Front body of an underwater gripper: it closes the housing, seals the push rod and guides the drive. z runs aft from the housing tube's mouth, in mm.

- Tube: 36 outside, M33x1 for 7, sealing bore 30.4 from z = 10.5 to 20.5, then 30.
- Jaw carrier on the front face, z = -10: four M3 at ±6.5, ±11; its 15.5 pilot enters by 0.8.
- Rod 9.45, sealed by an AS568-204 X-ring.
- Nut 17.93 across, 38 long; its front moves from z = 28 to 14.5, where a 10x14x3 buffer of polyurethane rubber, 95 Shore A, stops it. A 5.5 screw head on its side, 12 behind its front, must keep it from turning.
- Bearing 12x21x7, rear face at z = 79. The motor's mount slips over the last 15 with a 24 bore and three radial M3 at z = 68.5.
- 810 N along the rod, either way; 3 MPa outside. 60 a year.

Rod, nut and bearing must share one axis. So thread, seal groove, bearing seat, nut's bore and rod guide are turned from 6061 in one chucking, and the part is hard anodised for wear.

It is one long sleeve. In front is the gland for the X-ring, 15.6 mm across, which the carrier's pilot closes. Behind the thread, one O-ring groove seals in the tube. The 18 mm bore guides the nut, and a recess 2.4 mm deep holds the 3 mm buffer proud, so the motor stalls on rubber before metal meets metal. A slot 5.6 mm wide holds the nut's screw head; it runs 1 mm past each end of the stroke, so the head never acts as a stop.

When the rod pulls in, the bearing presses on a step in this body. When it pushes out, the mount's three screws take 270 N each.

The part in CadQuery (millimetres):

```python
"""Gripper nose. It seals the rod, guides the nut and seats the thrust bearing; z runs aft from its shoulder."""

import math
import cadquery as cq

SIDES = (1, -1)  # left, right
PITCH = {2: 0.4, 2.5: 0.45, 3: 0.5, 4: 0.7, 5: 0.8, 6: 1, 8: 1.5, 10: 1.5, 12: 1, 16: 1.5}  # 8 is the trapezoidal Tr 8x1.5
DRILL_POINT = 0.3  # height of a 118 degree point over the drill's diameter
GRIP_D = 36
GRIP_NOSE_Y = -86
GRIP_NOSE_L = 10
GRIP_TUBE_Y = GRIP_NOSE_Y + GRIP_NOSE_L
GRIP_THREAD = 33
GRIP_SEAL_D = 30.4
GRIP_GROOVE_D = 27.6
GRIP_GROOVE_W = 2.4
NOSE_GROOVE = 12
SLEEVE_D, SLEEVE_L, CHAMBER_FROM = 27.6, 89, 24.5
ROD_BORE = 9.5
GLAND_D = 15.6
GLAND_L = 4.4
STROKE = 13.5
NUT_BORE = 18
NUT_Y = -48
KEY_Z = 12
BUFFER_ROOM_D = 15.5
BUFFER_ROOM = 2.4
THRUST_D = 21
THRUST_W = 7
MOUNT_SEAT_D = 24
MOUNT_SOCKET = 15
MOUNT_SCREW_Z, MOUNT_SCREWS = -10.5, (60, 180, 300)
CARRIER_PILOT, CARRIER_SCREWS = 0.8, (6.5, 11)


def turned(points):
    """A round piece, from half its section through (diameter, z)."""
    return cq.Workplane("XZ").polyline([(d / 2, z) for d, z in points]).close().revolve(360, (0, 0, 0), (0, 1, 0))


def tapped(at, along, size, depth, through=False):
    """The room that a tapped hole takes."""
    core = round((size - PITCH[size]) * 20 - 0.4) / 20
    drilled = depth if through else round(depth + 2 * PITCH[size], 1)
    end = [(size, depth)] if through else [(size, depth), (core, depth), (core, drilled)]
    room = turned([(0, -1), (size, -1), *end, (0, drilled + DRILL_POINT * core)])
    return room.val().moved(cq.Plane(origin=at, normal=along).location)


def polar(r, angle):
    return r * math.cos(math.radians(angle)), r * math.sin(math.radians(angle))


GRIP_THREAD_L = 7
GRIP_PLUG_D = GRIP_SEAL_D - 0.06
RELIEF_W, GRIP_RELIEF, NOSE_PLUG_L = 2, GRIP_THREAD - 1.6, NOSE_GROOVE + 5

SLEEVE_END, KEY_SHUT = SLEEVE_L - GRIP_NOSE_L, NUT_Y + KEY_Z - GRIP_TUBE_Y
MOUNT_SPIGOT_D, CHAMBER_FLOOR = MOUNT_SEAT_D - 0.05, CHAMBER_FROM - GRIP_NOSE_L
NOSE_RIM = [(GRIP_D - 0.6, -GRIP_NOSE_L), (GRIP_D, 0.3 - GRIP_NOSE_L), (GRIP_D, -0.3), (GRIP_D - 0.6, 0)]
NOSE_THREAD = [(GRIP_RELIEF, 0), (GRIP_RELIEF, RELIEF_W), (GRIP_THREAD, RELIEF_W), (GRIP_THREAD, GRIP_THREAD_L - 0.8)]
# The sealing land that enters the tube, whose mouth is at z = 0.
NOSE_PLUG = [(GRIP_PLUG_D, GRIP_THREAD_L),
             (GRIP_PLUG_D, NOSE_GROOVE), (GRIP_GROOVE_D, NOSE_GROOVE),
             (GRIP_GROOVE_D, NOSE_GROOVE + GRIP_GROOVE_W), (GRIP_PLUG_D, NOSE_GROOVE + GRIP_GROOVE_W),
             (GRIP_PLUG_D, NOSE_PLUG_L - 0.6), (GRIP_PLUG_D - 0.8, NOSE_PLUG_L)]
NOSE_TAIL = [(SLEEVE_D, NOSE_PLUG_L), (SLEEVE_D, SLEEVE_END - MOUNT_SOCKET - 0.5), (MOUNT_SPIGOT_D, SLEEVE_END - MOUNT_SOCKET - 0.5), (MOUNT_SPIGOT_D, SLEEVE_END - 0.4), (MOUNT_SPIGOT_D - 0.8, SLEEVE_END)]
NOSE_GLAND = [(GLAND_D + 0.8, -GRIP_NOSE_L), (GLAND_D, 0.6 - GRIP_NOSE_L), (GLAND_D, CARRIER_PILOT + GLAND_L - GRIP_NOSE_L), (ROD_BORE, CARRIER_PILOT + GLAND_L - GRIP_NOSE_L)]
NOSE_CHAMBER = [(ROD_BORE, CHAMBER_FLOOR - BUFFER_ROOM), (BUFFER_ROOM_D, CHAMBER_FLOOR - BUFFER_ROOM), (BUFFER_ROOM_D, CHAMBER_FLOOR), (NUT_BORE, CHAMBER_FLOOR), (NUT_BORE, SLEEVE_END - THRUST_W),
                (THRUST_D, SLEEVE_END - THRUST_W), (THRUST_D, SLEEVE_END - 0.3), (THRUST_D + 0.6, SLEEVE_END)]
CARRIER_BOLTS = [(a * CARRIER_SCREWS[0], b * CARRIER_SCREWS[1]) for a in SIDES for b in SIDES]
NOSE_HOLES = [tapped((x, y, -GRIP_NOSE_L), (0, 0, 1), 3, 6) for x, y in CARRIER_BOLTS]
NOSE_MOUNT_HOLES = [tapped((*polar(MOUNT_SPIGOT_D / 2, angle), SLEEVE_END + MOUNT_SCREW_Z), (*polar(-1, angle), 0), 3, 4.5, True) for angle in MOUNT_SCREWS]
KEY_SLOT_W, KEY_OVERRUN = 5.6, 1  # the key screw only keeps the nut from turning; forward the nut stops on its buffer, and aft the fitting on the rod's front end stops on another in the jaw carrier, with solid faces behind

nose = turned([*NOSE_RIM, *NOSE_THREAD, *NOSE_PLUG, *NOSE_TAIL, *reversed([*NOSE_GLAND, *NOSE_CHAMBER])])
key_slot = (
    cq.Workplane("YZ")
    .center(0, KEY_SHUT - STROKE / 2)
    .slot2D(STROKE + 2 * KEY_OVERRUN + KEY_SLOT_W, KEY_SLOT_W, 90)
    .extrude(GRIP_D)
)
nose = nose.cut(key_slot)
for hole in [*NOSE_HOLES, *NOSE_MOUNT_HOLES]:
    nose = nose.cut(cq.Workplane(obj=hole))

result = nose
```
